- Part of the bed under a sliding conveyor belt. Each panel fills 2,100 mm of the bed's length and must lift out with its own bed section.
- Datum: the panel's middle; z 0 is the top of the rails' ledges.
- Rails: inner faces 410 mm apart, with ledges 24 mm wide and 3 mm thick. The ledges have M5 nuts at y ±189, x ±320 and ±960.
- Cross members, 30 mm wide, have their tops at z -3. They lie at x 0, under the joint 1,050 mm to one side, and 850 mm to the other.
- Two hard facings, 1 mm thick, are glued on top. The belt slides on them at z 13 and covers the screws.
- A guide rib under the belt, 8 mm wide and 5 mm high, runs along the middle and needs 1.5 mm of play each way.
- Load: a 25 kg carton, 200 mm long, anywhere.
- Dry hall with cardboard dust; 600 a year.

The panel has to be flat, light and easy to groove, so I rout it from 15 mm plywood, 2,099 × 409 mm. That leaves 1 mm between panels and 0.5 mm to each rail.

A rebate 3 mm deep along both lower edges drops the panel over the ledges. Its underside then also rests on the cross members, and its top comes to z 12, ready for the facings.

The groove for the guide rib is 11 mm wide and 5.5 mm deep. With the facing's thickness that leaves 1.5 mm under the rib's tip. The panel is weakest here, with 9.5 mm of wood. Even without help from a cross member, 250 N in the middle of the 362 mm between the ledges gives 250 × 362 / 4 = 22.6 N m. Over a 200 mm strip that is 7.5 MPa, which is low for plywood.

Eight countersinks, 13.2 mm across, let the M5 heads sit 1 mm below the wood and 2 mm below the belt.

CAD program (FreeCAD, mm):

```python
"""Middle deck panel. Here z = 0 is its underside, 3 mm below the top of the rails' ledges."""

import FreeCAD as App
import Part
from FreeCAD import Vector

SIDES = (-1, 1)
LENGTH = 11000
GROOVE_DEPTH, DECK_GROOVE_W = 6.5, 11  # the deck leads the guide within 1.5 each way, in both directions of travel
FRAME_W = 460
RAIL_W = 25
RAIL_Y = FRAME_W / 2 - RAIL_W
CAP_NOSE = 100
RAIL_END = LENGTH / 2 - CAP_NOSE
JOINTS_X = (600, 4800)
SECTIONS = dict(tail=(-RAIL_END, JOINTS_X[0]), middle=JOINTS_X, head=(JOINTS_X[1], RAIL_END))
DECK_T, DECK_GAP, DECK_END = 15, 1, RAIL_END - 45
DECK_PANELS = dict(tail=3, middle=2, head=1)  # each section has its own, so that the bed parts at its splices
FACING_T = 1
DECK_SPANS = {name: (max(x0, -DECK_END), min(x1, DECK_END)) for name, (x0, x1) in SECTIONS.items()}
DECK_PITCH = {name: (x1 - x0) / DECK_PANELS[name] for name, (x0, x1) in DECK_SPANS.items()}
DECK_L = {name: pitch - DECK_GAP for name, pitch in DECK_PITCH.items()}
DECK_SCREWS_DX = dict(tail=(-900, -300, 300, 900), middle=(-960, -320, 320, 960), head=(-190, 190))
DECK_SCREW_Y, DECK_SINK = 189, 1
LEDGE_W, LEDGE_T = 24, 3
DECK_W, REBATE_Y = 2 * RAIL_Y - DECK_GAP, RAIL_Y - LEDGE_W - DECK_GAP
DECK_SINK_R = 5.6 + DECK_SINK  # ISO 10642 M5
CLEAR = {4: 4.5, 5: 5.5, 6: 6.6, 8: 9, 10: 11, 14: 15.5}


def deck_panel(section):
    length = DECK_L[section]
    part = Part.makeBox(length, DECK_W, DECK_T, Vector(-length / 2, -DECK_W / 2, 0))

    rebate_w = 2 * (RAIL_Y - REBATE_Y)
    for s in SIDES:
        corner = Vector(-length / 2, s * RAIL_Y - rebate_w / 2, 0)
        part = part.cut(Part.makeBox(length, rebate_w, LEDGE_T, corner))

    corner = Vector(-length / 2, -DECK_GROOVE_W / 2, DECK_T + FACING_T - GROOVE_DEPTH)
    part = part.cut(Part.makeBox(length, DECK_GROOVE_W, GROOVE_DEPTH, corner))

    for dx in DECK_SCREWS_DX[section]:
        for s in SIDES:
            y = s * DECK_SCREW_Y
            part = part.cut(Part.makeCylinder(CLEAR[5] / 2, DECK_T, Vector(dx, y, 0)))
            # 90 degree countersink: as deep to its tip as its radius
            part = part.cut(Part.makeCone(0, DECK_SINK_R, DECK_SINK_R, Vector(dx, y, DECK_T - DECK_SINK_R)))
    return part.removeSplitter()


result = deck_panel('middle')
Part.show(result)
```
